- A lid over the encoder at the rear of a servo motor, taken off to set or change the encoder.
- Datum: its mouth, z = 0, with z rearward, away from the motor.
- Motor's rear face: about 95 square with cut corners, with a 0.5 mm gasket in between. Four M4 threads, 9 deep, at 79 x 36.
- A ring 72.4 across stands out of that face, up to z = 15.5.
- Encoder: 56 across; its plug and lead reach z = 48.6.
- M4 x 16 socket screws are in stock for it.
- Coolant mist, IP65, and the odd knock from a tool.
- Outside faces should follow the motor's outline.
- Yearly need: 3,000.

A knock-proof hood that follows an eight-sided motor is a simple die casting, pulled in one direction. A380 with 2.8 mm walls is stiff enough to press the gasket evenly, and only the mouth is faced.

The cover is 95 square, 119 over the cut corners and 54.5 deep. Its floor at 51.7 leaves 3 mm behind the encoder's lead. Outside faces have 0.6° of draft and inside ones 1.3°.

Screws from the far end would have to be over 60 long. Instead, four wells run down inside the wall to a seat 8 mm above the mouth, so the stock M4 x 16 reaches 7.5 mm into its thread. The wells also keep the metal there about as thin as the walls, where solid columns would shrink and leave pores. Their bosses widen with the draft and stay 0.6 clear of the encoder's ring.

The model, in CadQuery:

```python
"""Encoder cover."""

import math
import cadquery as cq

COVER_L = 54.5
GATE_STOCK = 0.8
DRAFT_OUT = 0.6
DRAFT_IN = 1.3
DRAFT_PIN = 4
COVER_W, COVER_CORNERS, COVER_WALL, COVER_EDGE = 95, 119, 2.8, 1.5
COVER_PITCH = (79, 36)
COVER_SEAT = 8
COVER_WELL_D = 8
COVER_BOSS_D = 12.5
COVER_HOLE_D = 4.5


def slope(degrees):
    return math.tan(math.radians(degrees))


def corners(width, height):
    return [(a * width / 2, b * height / 2) for a, b in ((1, 1), (-1, 1), (-1, -1), (1, -1))]


def octagon(flats, over_corners):
    return cq.Sketch().rect(flats, flats).rect(over_corners, over_corners, angle=45, mode="i")


def post(d, z0, z1, draft):
    """A drafted boss or core pin: d across at z0, and wider toward z1."""
    r0, r1 = d / 2, d / 2 + abs(z1 - z0) * slope(draft)
    return (
        cq.Workplane("XZ")
        .polyline([(0, z0), (r0, z0), (r1, z1), (0, z1)])
        .close()
        .revolve(360, (0, 0), (0, 1))
    )


def hollow(flats, over_corners, bosses, boss_d, floor):
    """The drafted room in a shell, from its mouth to its floor, round the bosses that run along its wall."""
    outline = (
        octagon(flats, over_corners)
        .push(bosses)
        .circle(boss_d / 2, mode="s")
        .reset()
        .clean()
        .vertices()
        .fillet(2.8)
        .reset()
    )
    return (
        cq.Workplane("XY", origin=(0, 0, -GATE_STOCK))
        .placeSketch(outline)
        .extrude(floor + GATE_STOCK, taper=DRAFT_IN)
        .faces(">Z")
        .edges()
        .fillet(1)
    )


def cover_room():
    """For the encoder."""
    return hollow(COVER_W - 2 * COVER_WALL, COVER_CORNERS - 2 * COVER_WALL, corners(*COVER_PITCH), COVER_BOSS_D, COVER_L - COVER_WALL)


def cover_casting():
    start = -GATE_STOCK
    outline = octagon(COVER_W, COVER_CORNERS).reset().vertices().fillet(2.5).reset()
    casting = (
        cq.Workplane("XY", origin=(0, 0, start))
        .placeSketch(outline)
        .extrude(COVER_L - start, taper=DRAFT_OUT)
        .faces(">Z")
        .edges()
        .fillet(COVER_EDGE)
        .cut(cover_room())
    )
    # Deep wells keep the screws short and the walls even
    well = post(COVER_WELL_D, COVER_SEAT, COVER_L, DRAFT_IN)
    hole = post(COVER_HOLE_D, COVER_SEAT, start, DRAFT_PIN)
    for x, y in corners(*COVER_PITCH):
        casting = casting.cut(well.translate((x, y, 0))).cut(hole.translate((x, y, 0)))
    return casting


gate_stock = cq.Workplane("XY").box(2 * COVER_W, 2 * COVER_W, 10, centered=(True, True, False)).translate((0, 0, -10))

result = cover_casting().cut(gate_stock)
```
